- Keeps a motor's stray magnetic field away from an angle sensor.
- Datum: the front face of a fixed aluminium wall, 1.7 mm thick, between the two.
- Sensor: on a board in front of the wall, its chip centred at 20.45 mm radius. The wall's front has a 0.4 mm deep relief there.
- Motor: fixed coils begin 2.2 mm behind the datum.
- Room on the wall's rear face: radius 14.6 to 23.7 mm. A 1.6 mm screw hole lies at 21.1 mm radius, 30° to one side of the chip; a 5 mm wide cable notch starts at 22.6 mm radius, 26° to the other.
- No load but its own weight, vibration and the pull of the motor's magnets; warm.
- 5,000 a year.

A screen has to offer the stray field an easier path than the chip, so the metal must be magnetically soft. Lamination steel M400-50A is made for that and comes 0.5 mm thick. Sunk into the rear of the wall, that thickness leaves 0.8 mm of aluminium under the sensor's relief and keeps off the coils.

The shape is a flat, round-ended strip that follows the chip's radius: 5.6 mm wide on a 20.45 mm centreline, with 24° between the centres of its ends. That makes it about 14 mm long, centred behind the chip, and it stays clear of the screw hole and the cable notch.

It is laser cut, so a small flat part needs no die, and it is bonded in place with epoxy that bears the warmth. The motor's magnets, 2.7 mm behind it, pull it out of the wall. Even 0.5 T over its whole 73 mm² face, more than they give at that distance, would pull with only 7 N, or 0.1 N/mm²; such a bond holds well over 1 N/mm². How much field still reaches the chip is to be measured with the motor at full current.

The part in CadQuery (millimetres):

```python
"""Encoder screen. Its z = 0 is the wall's rear face, 1.7 mm behind the datum; +z points to the front, and the chip lies on +x."""

import math

import cadquery as cq

CHIP_R = 20.45
SCREEN_ARC, SCREEN_W, SCREEN_T = 24, 5.6, 0.5  # soft iron between the sensor and the motor


def arc_slot_sketch(z, radius, start, arc, width):
    """A round-ended slot that follows a circle about the axis."""

    def point(r, angle, along=0):
        a = math.radians(angle)
        return (
            r * math.cos(a) - along * math.sin(a),
            r * math.sin(a) + along * math.cos(a),
        )

    half = width / 2
    inner, outer = radius - half, radius + half
    middle, end = start + arc / 2, start + arc
    return (
        cq.Workplane("XY", origin=(0, 0, z))
        .moveTo(*point(outer, start))
        .threePointArc(point(outer, middle), point(outer, end))
        .threePointArc(point(radius, end, half), point(inner, end))
        .threePointArc(point(inner, middle), point(inner, start))
        .threePointArc(point(radius, start, -half), point(outer, start))
        .close()
    )


def screen_sketch(z, angle, width):
    return arc_slot_sketch(z, CHIP_R, angle - SCREEN_ARC / 2, SCREEN_ARC, width)


screen = screen_sketch(0, 0, SCREEN_W).extrude(SCREEN_T)

result = screen
```
